Please design the leg that joins foot and body of a small seated robot. It points straight forward, and each robot has two, so 600 a year.

Take the hip socket's centre as datum. It lies on the flat side of the body, 8 mm above the desk, and measures 9.2 × 4.2 mm, long side upright, 4.4 mm deep. The body's front is 6.4 mm ahead, with an R3 corner.

The foot's flat back is 17.6 mm ahead. Its socket is 8.2 × 5.2 mm, long side upright, 4 mm deep, centred 2.2 mm outward of the body's side and at the datum's height.

The leg must stay clear of the desk. A finger may push the sole backward with 20 N, up to 24 mm above the leg's axis.

Left and right differ only by a half turn about the leg's axis, so I make the leg round and symmetrical top to bottom: one shape serves both sides.

It is a PLA filament print. The hip is a 12.6 mm ball cut to the body's side and corner, which leaves 1.7 mm above the desk. The calf swells to 11.8 mm and ends in a 9 mm flat against the foot.

The push gives 20 × 24 = 480 N·mm. The ankle's plug, 8 × 5 mm on edge, sees 480/(5 × 8²/6) = 9 MPa. The leg prints standing on its ankle, so this acts across the layers, which bear about 25. At the hip the same moment twists a 9 × 4 mm peg, at about 13 MPa. Both pegs are flat, so they fix the angle while the glue sets, and have 0.4 mm lead-ins. The hip's peg and the flat round the ankle's plug print on supports.

The ankle's plug is 3.6 mm long. If it were as long as its socket is deep, 4 mm, a little glue or a rough socket floor could hold the flat off the foot; 3.6 mm leaves 0.4 mm at its tip, as at the hip.

The model, in build123d:

```python
"""Leg. About the centre of the hip's ball, 2.2 mm outward of the socket's centre on the body's side.
x points outward, y to the back and z up. Turned over, it is the other leg."""

import math
from functools import cache
from build123d import *

PEG_R = 0.8
LEAD_IN = 0.4
HEAD_Z = 65
TORSO_W = 32
CHEST_Y = -15.8
BACK_Y = 13
TORSO_R = 3
BACK_R = 7
PEG_W, PEG_T, PEG_L = 9, 4, 4  # the hip's peg, on edge
HIP_X, HIP_Y, HIP_Z, HIP_D = 18.2, -9.4, 8, 12.6
THIGH_D, CALF_D, ANKLE_D = 10, 11.8, 9
ANKLE_W, ANKLE_T, ANKLE_L = 8, 5, 3.6  # the ankle's plug in the foot, 0.4 shorter than its socket is deep
FOOT_Y = -31.4
FOOT_BACK = 4.4  # the flat that it is printed on, behind its middle
LEG_L = HIP_Y - FOOT_Y - FOOT_BACK


def peg_section(width, thickness, play=0):
    """A flat tenon, wide along x."""
    with BuildSketch() as section:
        RectangleRounded(width + 2 * play, thickness + 2 * play, PEG_R + play)
    return section.sketch


def flat_peg(width, thickness, length):
    """Along z, with a lead-in at its tip."""
    section = peg_section(width, thickness)
    with BuildPart() as peg:
        extrude(section, amount=length)
        chamfer(peg.faces().sort_by(Axis.Z)[-1].edges(), LEAD_IN)
    return peg.part


@cache
def torso_column():
    """The torso's plan, drawn up past its top. The hip is cut to it."""
    with BuildPart() as column:
        with BuildSketch() as plan:
            with Locations((0, CHEST_Y)):
                Rectangle(TORSO_W, BACK_Y - CHEST_Y, align=(Align.CENTER, Align.MIN))
            fillet(plan.vertices().group_by(Axis.Y)[-1], BACK_R)
            fillet(plan.vertices().group_by(Axis.Y)[0], TORSO_R)
        extrude(amount=HEAD_Z)
    return column.part


peg, plug = flat_peg(PEG_W, PEG_T, PEG_L), flat_peg(ANKLE_W, ANKLE_T, ANKLE_L)
torso = Pos(-HIP_X, -HIP_Y, -HIP_Z) * torso_column()
with BuildPart() as leg:
    thigh = (-math.sqrt(HIP_D**2 - THIGH_D**2) / 2, THIGH_D / 2)
    with BuildSketch(Plane.YZ):
        with BuildLine():
            ThreePointArc((HIP_D / 2, 0), (0, HIP_D / 2), thigh)
            ThreePointArc(thigh, (-LEG_L / 2 - 1, CALF_D / 2), (-LEG_L, ANKLE_D / 2))
            Polyline((-LEG_L, ANKLE_D / 2), (-LEG_L, 0), (HIP_D / 2, 0))
        make_face()
    revolve(axis=Axis.Y)
    add(torso, mode=Mode.SUBTRACT)
    with Locations((0, -LEG_L, 0)):
        add(plug, rotation=(90, 0, 90))
    with Locations((TORSO_W / 2 - HIP_X, 0, 0)):
        add(peg, rotation=(0, -90, 0))

result = leg.part
```
